A robot lifts a shelf cabinet from below, and the cabinet needs a surface for it to bear on. The robot's round plate is 500 mm across, with rubber pads between 140 and 245 mm radius, and may arrive a few millimetres off centre and turned to any angle. Through a 100 mm hole in its middle, a camera reads a code label that is to be stuck to this surface. From the cabinet's centre, two cross bearers lie above at y = ±200 mm. They are 40 mm wide, as long as the cabinet's 560 mm width, and take M4 screws at x = ±266 mm. Laden, the cabinet weighs about 77 kg. Yearly need: 1,000.

The pads must find a flat, unbroken face at every angle, and so must the label, so this is a plain sheet with nothing in its middle. It measures 560 × 500 mm: the full length of the bearers, and as deep as the plate is wide.

The sheet hardly has to bend. At y = 200 mm the pads reach 141 mm to either side, so the cabinet's 760 N passes from bearer through sheet to rubber in compression. That allows 3 mm of 5052-H32, which stays flat under handling, needs no paint against rust and weighs 0.56 × 0.5 × 0.003 × 2,680 = 2.3 kg. Steel would weigh three times as much.

It is laser-cut complete, with four 4.5 mm holes for the M4 screws. These sit 333 mm from the centre, so nuts under the sheet stay more than 75 mm outside the robot's plate. The corners are rounded to 10 mm.

CAD program (build123d, mm):

```python
"""Pickup sheet."""

from build123d import *

TABLE_D = 500
POST_X = 266
TUBE_R = 14
BEARER_Y = 200
PICKUP_T = 3
ENDS = (-1, 1)
CUT = Mode.SUBTRACT
FREE = {3: 3.4, 4: 4.5, 5: 5.5, 6: 6.6, 8: 9}  # ISO 273 clearance holes


def corners(wide, long, about=(0, 0)):
    return [(about[0] + i * wide / 2, about[1] + j * long / 2) for j in ENDS for i in ENDS]


def rounds(spots, d, mode=CUT):
    with Locations(*spots):
        Circle(d / 2, mode=mode)


with BuildPart() as sheet:
    with BuildSketch():
        RectangleRounded(2 * (POST_X + TUBE_R), TABLE_D, 10)
        rounds(corners(2 * POST_X, 2 * BEARER_Y), FREE[4])
    extrude(amount=PICKUP_T)

result = sheet.part
```
